Between a patient and a pulsed coil at 1.8 kV there should be a solid barrier that doesn't depend on cast resin alone. Datum: the coil's axis, in mm.

- Front: bonded to a moulded casing, flat inside to Ø146.
- Back: the coil's epoxy casting, Ø120, is bonded to it.
- A film temperature sensor, 4 wide and 0.5 thick, lies against the casing. It is centred at x −24, from y −60 to −20, and must be close to the coil's heat. Its leads leave at the outer end.
- Thickness: 1.5 at most, since distance weakens the field.
- The insulation is tested at 10 kV.
- Flame class V0; 41 °C at the face.
- One per applicator, 200 a year.

A sheet has a known, even thickness, where a casting may hide a bubble. I take 1 mm polycarbonate of class V0. It keeps a third of the allowed depth free for the field, and 1 mm of it withstands more than 10 kV.

The disc is 120 mm across, the same as the coil's casting, so it covers the whole live area and sits on the casing's flat. It is cut from sheet and needs no tool.

A slot 5 mm wide runs from the edge to y −19. It takes the sensor with 0.5 mm at each side and 1 mm at its inner end. It goes right through, so the sensor adds no thickness and no plastic lies between it and the coil's resin. But the sensor is only half as thick as the disc, and an empty slot would leave 0.5 mm of air between it and that resin. Air conducts about an eighth as well as polycarbonate, so this gap would hold heat back like 4 mm of sheet, and the sensor would read too low. So once the sensor lies in the slot, I have the slot filled flush with degassed epoxy, free of bubbles, before the coil's casting is bonded on. The casing lies face down for this, and tape across the slot's open end keeps the epoxy in until it has set. Epoxy conducts about as well as polycarbonate, so 0.5 mm of it holds back only about as much heat as 0.5 mm of sheet. In the slot, the patient's insulation rests on that resin and the casing. The sensor's rests on the resin alone, so the 10 kV test must also be made between the coil and the sensor's leads. The open end lets the leads out.

CAD program (build123d, mm):

```python
"""Insulating disc. Its slot takes the face's thermistor, and is then filled flush with epoxy."""

from build123d import *

POTTING_R = 60
FILM_X = -24
FILM_Y = (-60, -20)
UP = (Align.CENTER, Align.CENTER, Align.MIN)
CUT = Mode.SUBTRACT


def block(x0, x1, y0, y1, z0, z1, mode=Mode.ADD):
    with Locations(((x0 + x1) / 2, (y0 + y1) / 2, (z0 + z1) / 2)):
        Box(abs(x1 - x0), abs(y1 - y0), abs(z1 - z0), mode=mode)


with BuildPart() as part:
    Cylinder(POTTING_R, 1, align=UP)
    block(FILM_X - 2.5, FILM_X + 2.5, FILM_Y[0], FILM_Y[1] + 1, 0, 1, CUT)

result = part.part
```
